Where a fuel tap's M10 x 1 stem enters the tank, petrol can creep out along the thread and across the boss face. This washer closes both paths. It lies round the stem, whose thread root is 8.77 mm, in a nut's dish 15.8 mm wide and 1.6 mm deep, and the nut is tightened against the flat boss with 4 N m. It sees petrol at 30 kPa and -20 to 60 °C; 200,000 a year.

Nitrile withstands petrol and flows under the nut. The washer is cut from 2 mm sheet on a steel-rule die, so it is a plain ring.

The 8.6 mm bore is under the thread root, so the washer grips the stem and stays put before fitting. As cut, the 15 mm outside is 0.4 mm clear of the dish all round, which leaves room for its stretch over the thread, and the face stands 0.4 mm proud. Its volume is 237 mm³ against about 205 mm³ in the dish, so tightening fills the dish and forces the surplus into the thread. The 3.2 mm web is wide enough to cut cleanly.

The part in CadQuery (millimetres):

```python
"""Tank washer."""

import cadquery as cq

WASHER_D, WASHER_T = 15, 2
WASHER_BORE = 8.6  # under the thread's root
outside = WASHER_D
bore = WASHER_BORE
height = WASHER_T

result = (
    cq.Workplane("XY")
    .circle(outside / 2)
    .circle(bore / 2)
    .extrude(height)
)
```
